- Upper part of a robot vacuum's bin: 0.3 l of dust, 0.2 l of water, both visible.
- Datum: floor under the robot's middle; x rearward, y right.
- Bay: x from 33.4 within y 70.6; from x 121 at y 95, slanting to x 99 at y 140.6. Roof z 72.3, or 74.3 at the rear edge within y 41.5. Rear face: the robot's side, radius 174.2 at z 25.3, leaning in 2 degrees.
- A separate base joins at z 25.3.
- Inlet: spout into a soft sleeve before x 34; opening 52 x 14, centred at z 34.5.
- Blower: foam seal, 27 inside, against y -70 at x 84, z 43.
- Air nozzle: 9.9 mm bead at x 125, y 84, z 62.
- Inside: filter 69 x 49 x 15, from above; rear latch 37 wide, moving 4 down.
- On top: lid on 2 mm hinge pins at x 40.4, z 69.2, with a catch 22 wide that hangs at x 125.2 to 132.8; filler plug with a 14.5 mm neck at x 142, y 62; latch cover 49 wide and 2 thick, from x 148.
- In the walls: inlet flap on two studs at y ±15, z 50; air valve for a 5 mm hole, behind the nozzle.
- Below: mop with two hooks at x 124.5, y ±104, up to z 30, which a thumb presses rearward.
- Loads: 5 kPa in the tank, 2.7 kPa suction, drops.
- 150,000 a year.

Contents must show and the bin will be dropped, so it is smoked polycarbonate, injection moulded with an open underside and welded to its base.

- The joint at z 25.3 lies just below the inlet spout, whose underside is at 26.1. The spout stays whole, and a slide forms it.
- One core from below shapes the dust room, tank and dry spaces. Hidden walls are mostly 2 mm, the visible rear 2.8.
- The tank's roof spans about 46 mm. At 5 kPa, as a clamped strip, it sees 0.005 x 46² / (2 x 2²) = 1.3 MPa.
- The spout stands out 6 mm with a wall of about 1.3 mm, and plugs into the sleeve.
- Two pairs of ribs guide the filter, in front of a 28 mm outlet to the blower.
- The top opening, 70 x 110 mm, has a sunk ledge for a lid and its gasket.
- The latch runs in a well that hangs in the tank, closed off from the water and open at the top for assembly.
- The air socket is a 9.3 mm bore with a chamfered mouth, so the nozzle finds its way in.

The model, in FreeCAD:

```python
"""Bin body."""

import math
import FreeCAD as App
import Part
from FreeCAD import Vector

DRAFT = 0.6  # degrees a side on hidden walls
WALL = 2
SKIN = 2.8  # walls that show
BODY_R, LEAN = 174.5, 2  # at the foot of the side wall, which leans in by LEAN degrees
SKIRT_Z = 16
RIM_NOTCHES = [(41.5, 74.3), (13.5, 77.2)]  # over the latch: half width, top
FAN_X = 84
FAN_Z = 43
FAN_NECK = 30
THROAT_Y = 26
THROAT_Z = (27.5, 41.5)
SPIGOT_L, SPIGOT_WALL = 6, 1.4  # the bin's inlet
BIN_FACE_Y, BIN_SEAM, BIN_TOP = 140, 25.3, 72
BIN_X, BIN_Y, TANK_X, TANK_Y = 34, 70, 122, 95
LEDGE_Z, LID_HINGE = 66.5, (40.4, 69.2)
SEAT_Y = -47
FILTER_Y = (-44.4, -29.4)
FILTER_RIM = 5
OPENING_X = (46.7, 116.5)
CLIP_X = (125.2, 132.8)
CLIP_Y = 11
SHAFT_X, SHAFT_Y = 141, 26  # the lid's catch hangs in a dry shaft, round which the tank holds 0.25 l
FILL_AT = (142, 62)
AIR_PORT = (84, 62)
FLAP_Z, FLAP_STUDS, PLUG_TAB = 50, (-15, 15), 14
VALVE_HOLE = 5
VALVE_X = 128
AIR_SOCKET = 9.3
LATCH_Y = 18.5
LATCH_Z = 43.5
LATCH_TRAVEL = 4
LATCH_CORNER, LATCH_FRAME = 2.5, (2.4, 0.6)  # width and depth of the sunk frame round its window
LATCH_X, LATCH_CATCH, LATCH_FLOOR, LATCH_SPRING_X = 152, 158, 30, 163
MOP_TAB = (124.5, 104)
MOP_TAB_TOP = 30


def lean(height, angle=DRAFT):
    return height * math.tan(math.radians(angle))


def body_r(z):
    return BODY_R - lean(z - SKIRT_Z, LEAN)


# A sketch is a list of outlines, and an outline a list of (x, y, radius):
# one is a circle, two are the ends of a slot, more are the corners of a polygon.


def disc(d, *spots):
    return [[(x, y, d / 2)] for x, y in spots]


def poly(*corners, r=0):
    """A polygon; a corner (x, y, radius) is rounded, and r rounds the others."""
    points = [(c[0], c[1], c[2] if len(c) > 2 else r) for c in corners]
    area = sum(a[0] * b[1] - a[1] * b[0] for a, b in zip(points, points[1:] + points[:1]))
    return [points if area > 0 else points[::-1]]


def rect(x0, x1, y0, y1, r=0):
    return poly((x0, y0), (x1, y0), (x1, y1), (x0, y1), r=r)


def slot(a, b, width):
    return [[(*a, width / 2), (*b, width / 2)]]


def both(sketch):
    """The sketch and its image across the x axis."""
    return sketch + [[(x, -y, r) for x, y, r in reversed(outline)] for outline in sketch]


def wire(outline, z, inset=0):
    """The outline at height z, drawn in by the inset."""
    points = [Vector(x, y, z) for x, y, r in outline]
    radii = [r - inset for x, y, r in outline]
    if len(points) == 1:
        return Part.Wire([Part.makeCircle(radii[0], points[0])])
    if len(points) == 2:
        a, b = points
        tip = (b - a).normalize() * radii[0]
        side = Vector(-tip.y, tip.x, 0)
        curves = [
            Part.LineSegment(a + side, b + side),
            Part.Arc(b + side, b + tip, b - side),
            Part.LineSegment(b - side, a - side),
            Part.Arc(a - side, a - tip, a + side),
        ]
        return Part.Wire([c.toShape() for c in curves])
    corners = []  # where each corner begins, its middle if it is round, and where it ends
    for i, (p, r) in enumerate(zip(points, radii)):
        come = (p - points[i - 1]).normalize()
        go = (points[(i + 1) % len(points)] - p).normalize()
        inward = Vector(-come.y - go.y, come.x + go.x, 0)
        mitre = inward * (1 / (1 + come.dot(go)))
        p = p + mitre * inset
        if outline[i][2]:
            reach = r * math.tan(come.getAngle(go) / 2)
            middle = p + mitre * r - inward.normalize() * r
            corners.append((p - come * reach, middle, p + go * reach))
        else:
            corners.append((p, None, p))
    edges = []
    for (start, middle, end), following in zip(corners, corners[1:] + corners[:1]):
        if middle:
            edges.append(Part.Arc(start, middle, end).toShape())
        edges.append(Part.LineSegment(end, following[0]).toShape())
    return Part.Wire(edges)


def body_cone(inset=0, z0=0, z1=100):
    """All that lies inset or more inside the side wall's face."""
    cone = Part.makeCone(body_r(z0) - inset, body_r(z1) - inset, z1 - z0, Vector(0, 0, z0))
    return cone.rotated(Vector(0, 0, 0), Vector(0, 0, 1), 180)  # keeps the seam off the bin


def prism(sketch, start, end, taper=DRAFT, axis="z", within=None):
    """The sketch drawn from start to end along an axis, narrowing by the taper. Across x it lies in (y, z), across y in (x, z)."""
    turn, sign = {
        "x": (App.Rotation(Vector(1, 1, 1), 120), 1),
        "y": (App.Rotation(Vector(1, 0, 0), 90), -1),
        "z": (App.Rotation(), 1),
    }[axis]
    solids = []
    for outline in sketch:
        root = wire(outline, sign * start)
        if taper:
            top = wire(outline, sign * end, lean(abs(end - start), taper))
            solid = Part.makeLoft([root, top], True, True)
        else:
            solid = Part.Face(root).extrude(Vector(0, 0, sign * (end - start)))
        solids.append(solid.transformed(App.Placement(Vector(0, 0, 0), turn).toMatrix()))
    shape = solids[0].multiFuse(solids[1:]) if len(solids) > 1 else solids[0]
    return shape.common(within) if within else shape


def rise(piece, *args, **words):
    """Adds a drafted wall, rib or boss to the piece in hand."""
    return piece.fuse(prism(*args, **words)).removeSplitter()


def cut(piece, *args, **words):
    """Cuts a drafted pocket or hole from its mouth inward."""
    return piece.cut(prism(*args, **words)).removeSplitter()


def bin_plan(grow=0):
    """The bin seen from above, without its round face."""
    half = [(BIN_X - grow, BIN_Y + grow, 3), (TANK_X - grow, BIN_Y + grow), (TANK_X - grow, TANK_Y - grow / 4), (100 - 1.6 * grow, BIN_FACE_Y + grow), (190, BIN_FACE_Y + grow)]
    return poly(*half, *[(x, -y, *r) for x, y, *r in reversed(half)])


def cradle(y, z, width, top):
    """The air socket's outline as seen along it, drawn out from the tank's face: a round floor under flared sides."""
    flare = lean(top - z, 1)
    left, right = Vector(TANK_X, y - width / 2, z), Vector(TANK_X, y + width / 2, z)
    floor = Part.Arc(left, Vector(TANK_X, y, z - width / 2), right).toShape()
    sides = Part.makePolygon([right, Vector(TANK_X, right.y + flare, top), Vector(TANK_X, left.y - flare, top), left])
    return Part.Face(Part.Wire([floor] + sides.Edges)).extrude(Vector(140 - TANK_X, 0, 0))


def throat(grow=0):
    """The throat's opening as seen along it."""
    return rect(-THROAT_Y - grow, THROAT_Y + grow, THROAT_Z[0] - grow, THROAT_Z[1] + grow, 2 + grow)


def dust_room(w=0):
    return rect(BIN_X + WALL + w, TANK_X - 0.5 - w, -BIN_Y + WALL + w, BIN_Y - WALL - w, 1.5)


def tank_room(w=0):
    x0, x1, y0, y1 = TANK_X + WALL + w, SHAFT_X + WALL + w, SHAFT_Y + WALL + w, TANK_Y - w
    return poly((190, -y1), (190, y1), (x0, y1), (x0, y0), (x1, y0), (x1, -y0), (x0, -y0), (x0, -y1))


def bin_rooms(w=0, tip=132):
    """Tank, the dry shaft and the two dry tips, w inside their walls."""
    shaft = rect(TANK_X + WALL + w, SHAFT_X - w, -SHAFT_Y + w, SHAFT_Y - w)
    tips = both(poly((TANK_X + 1.2 + w, TANK_Y + 2.4 + w), (190, TANK_Y + 2.4 + w), (190, tip), (TANK_X + 2.4 + w - (tip - TANK_Y) * 22 / 45, tip)))
    return tank_room(w) + shaft + tips


def filter_seat():
    return rect(BIN_X + 1, TANK_X + 1, SEAT_Y - 2.4, SEAT_Y)


def filter_ribs():
    """The two sides of the filter's seat, and the two guides that hold the filter against it."""
    x0, x1 = OPENING_X
    ribs = []
    for rim, y0, y1 in ((FILTER_RIM, SEAT_Y - 2.4, SEAT_Y), (3, FILTER_Y[1] + 0.05, FILTER_Y[1] + 2.45)):
        ribs += rect(BIN_X + 1, x0 + rim, y0, y1) + rect(x1 - rim, TANK_X + 1, y0, y1)
    return ribs


def thumb_ways():
    """With the bin drawn out, a thumb reaches each of the mop's hooks through the wall of its tip."""
    return both(rect(108, MOP_TAB[0], TANK_Y + 2.9, MOP_TAB[1] + 9))


def latch_well(w=0):
    return rect(LATCH_X - 0.7 - w, 180, -LATCH_Y - 0.7 - w, LATCH_Y + 0.7 + w) + rect(LATCH_CATCH - 3.7 - w, LATCH_CATCH + 0.7 + w, -LATCH_Y - 3.7 - w, LATCH_Y + 3.7 + w)


def latch_cover_plan(w=0):
    return rect(LATCH_X - 4 - w, 180, -LATCH_Y - 6 - w, LATCH_Y + 6 + w, 2)


def lid_opening():
    return rect(*OPENING_X, SEAT_Y, BIN_Y - 7, 1)


roof, inside, (low_y, low_z) = BIN_TOP - WALL, body_cone(SKIN), RIM_NOTCHES[0]
body = prism(bin_plan(-lean(BIN_SEAM - SKIRT_Z)), BIN_SEAM, BIN_TOP, within=body_cone())
body = rise(body, both(rect(150, 180, LATCH_Y + 6.3, low_y - 0.4)), BIN_TOP, low_z - 0.3, 0, within=body_cone().cut(body_cone(3)))
# the rooms, and the latch's well, which hangs in the tank
body = cut(body, bin_rooms(0.1), BIN_SEAM, roof, within=inside)
body = cut(body, dust_room(0.1), BIN_SEAM, LEDGE_Z - WALL)
body = cut(body, thumb_ways(), BIN_SEAM, MOP_TAB_TOP + 6)
body = rise(body, filter_ribs(), LEDGE_Z - WALL, BIN_SEAM)
body = rise(body, filter_seat(), LEDGE_Z - WALL, LEDGE_Z - FILTER_RIM)
body = rise(body, latch_well(WALL), roof, LATCH_FLOOR - WALL, within=body_cone(1))
body = rise(body, latch_cover_plan(WALL), roof, roof - WALL, within=body_cone(1))
body = cut(body, latch_cover_plan(0.2), BIN_TOP, roof, 0)
sill, (frame, sunk) = LATCH_Z - LATCH_TRAVEL, LATCH_FRAME
window = lambda w: rect(-LATCH_Y - 0.7 - w, LATCH_Y + 0.7 + w, sill - w, 90, LATCH_CORNER + w)
body = cut(body, latch_well(), roof, sill, within=prism(rect(100, 169, -40, 40), 0, 100, 0).fuse(prism(window(0), 169, 190, 0, "x")))
body = cut(body, window(frame), 180, 165, 0, "x", within=body_cone(-1, z1=roof).cut(body_cone(sunk)))
body = cut(body, rect(LATCH_X, 169, -LATCH_Y, LATCH_Y), LATCH_Z - LATCH_TRAVEL, LATCH_FLOOR)
body = rise(body, disc(4.4, (LATCH_SPRING_X, 0)), LATCH_FLOOR, LATCH_FLOOR + 5)
# seat of the dust lid, filler, and the ways for air
body = cut(body, dust_room(0.6), BIN_TOP, LEDGE_Z)
body = cut(body, lid_opening(), LEDGE_Z, LEDGE_Z - WALL, 0)
body = cut(body, rect(TANK_X - 3, CLIP_X[1] + 0.3, -CLIP_Y - 0.6, CLIP_Y + 0.6) + rect(CLIP_X[1], SHAFT_X - 1, -7, 7), BIN_TOP, LID_HINGE[1] - 0.4)  # the lid's catch hooks under the roof, and a finger reaches it
nail = (FILL_AT[0], FILL_AT[1] - PLUG_TAB - 6)  # room to get under the plug's tab
body = rise(body, disc(24, FILL_AT) + slot(FILL_AT, nail, 14), roof, roof - WALL)
body = cut(body, disc(20, FILL_AT) + slot(FILL_AT, nail, 10), BIN_TOP, roof)
body = cut(body, disc(14, FILL_AT), roof, roof - WALL, 0)
body = rise(body, throat(SPIGOT_WALL), BIN_X + 1, BIN_X - SPIGOT_L + 1.2, axis="x")
body = rise(body, throat(SPIGOT_WALL - 0.1), BIN_X - SPIGOT_L + 1.2, BIN_X - SPIGOT_L, 25, "x")
body = cut(body, throat(0.1), BIN_X - SPIGOT_L, BIN_X + 3, axis="x")
for d, depth in ((4.6, 1.15), (3, 3)):  # for the flap's studs
    body = cut(body, disc(d, *[(y, FLAP_Z) for y in FLAP_STUDS]), BIN_X, BIN_X + depth, 0, "x")
body = rise(body, rect(TANK_X + 1, VALVE_X + WALL + 0.1, AIR_PORT[0] - 9, AIR_PORT[0] + 9), roof, AIR_PORT[1] - 9, within=cradle(*AIR_PORT, AIR_SOCKET + 2 * WALL, BIN_TOP))  # socket for the air coupling, with the valve in its floor
body = cut(body, rect(TANK_X + 2.5, VALVE_X, AIR_PORT[0] - 4.6, AIR_PORT[0] + 4.6), BIN_TOP, AIR_PORT[1] + AIR_SOCKET / 2 + WALL)
body = cut(body, disc(AIR_SOCKET + 2.6, AIR_PORT), TANK_X, TANK_X + 1.4, 45, "x")
body = cut(body, disc(AIR_SOCKET, AIR_PORT), TANK_X, VALVE_X, 0, "x")
body = cut(body, disc(VALVE_HOLE, AIR_PORT), VALVE_X, VALVE_X + 3, 0, "x")
body = cut(body, disc(FAN_NECK - 2, (FAN_X, FAN_Z)), -BIN_Y, -BIN_Y + 3, 0, "y")
for side in (-1, 1):
    body = cut(body, disc(2.2, LID_HINGE), side * BIN_Y, side * (BIN_Y - 3), 0, "y")

result = body
Part.show(result)
```
